- Carries a valve terminal and a distance sensor beside a vacuum gripper.
- Datum: the gripper's vertical axis and the top of its base plate. That plate ends 110 mm to the left and has M5 threads 103 mm to the left, 28 mm to front and rear.
- Valve terminal: 0.75 kg, foot 110 x 90 mm, middle 220 mm to the left, upright. Two M4 screws, at the front left and rear right corners, 84 mm apart sideways and 76 mm front to rear.
- Sensor: 45 g, middle 160 mm to the left, looking down. M4 screws 15 mm to front and rear. Its 4 mm lead must come up to the terminal.
- Nothing but the sensor may hang below the datum plane: cartons pass under it.
- Lifts at 2.5 m/s². Three a year.

A flat plate is enough here. It lies on the base plate's top with a 14 mm overlap and reaches out to 295 mm, so its underside stays on the datum plane. A bent stiffening edge would either hang into the cartons' way or stand in the way of the terminal.

Strength is no issue. Terminal and shelf together bend it with about 1.4 N m at the base plate's edge, under 3 MPa in a plate 100 mm wide and 6 mm thick. The thickness is there for the threads: M4 cut straight into 6 mm has one and a half diameters of grip, so no nuts are needed underneath.

A 14 mm hole, 123 mm from the axis, takes a grommet for the sensor's lead. The lead crosses to the top between the sensor and the base plate.

5052 aluminium sheet is light on the moving head. The outline and all holes are laser-cut, then the M4 holes are tapped.

The part in build123d (millimetres):

```python
"""Valve shelf."""

from build123d import *

SHELF_X, SHELF_W, SHELF_T, SHELF_SCREWS = (-295, -96), 100, 6, [(-103, -28), (-103, 28)]
VALVE_X, VALVE_SCREWS, EYE_X = -220, (-42, 42), -160
GROMMET_D = 14
EYE_LEAD = 37
METRIC = {4: (0.7, 4.5, 7, 8), 5: (0.8, 5.5, 8.5, 10), 6: (1, 6.6, 10, 11), 8: (1.25, 9, 13, 15), 10: (1.5, 11, 16, 18)}
DOWN = (0, 0, -1)
HIGH = (Align.CENTER, Align.CENTER, Align.MAX)


def facing(point, way):
    return Location(Plane(origin=point, z_dir=way))


def drill(points, way, d, depth):
    with Locations(*[facing(p, way) for p in points]):
        Cylinder(d / 2, depth, align=HIGH, mode=Mode.SUBTRACT)


def clearance(points, way, m, depth, sunk=0):
    drill(points, way, METRIC[m][1], depth)
    if sunk:
        drill(points, way, METRIC[m][3], sunk)


def plate(corners, radius, thickness, plane=Plane.XY):
    """Extrudes an outline with rounded corners."""
    with BuildSketch(plane) as outline:
        Polygon(*corners, align=None)
        fillet(outline.vertices(), radius)
    extrude(outline.sketch, thickness, dir=plane.z_dir)


def rectangle(x0, x1, y0, y1):
    return [(x0, y0), (x1, y0), (x1, y1), (x0, y1)]


with BuildPart() as part:
    plate(rectangle(*SHELF_X, -SHELF_W / 2, SHELF_W / 2), 6, SHELF_T)
    clearance([(x, y, 0) for x, y in SHELF_SCREWS], DOWN, 5, SHELF_T)
    drill([(VALVE_X + x, s * 38, 0) for x, s in zip(VALVE_SCREWS, (-1, 1))] + [(EYE_X, s * 15, 0) for s in (-1, 1)], DOWN, 4, SHELF_T)
    drill([(EYE_X + EYE_LEAD, 0, 0)], DOWN, GROMMET_D, SHELF_T)  # the height sensor's lead

result = part.part
```
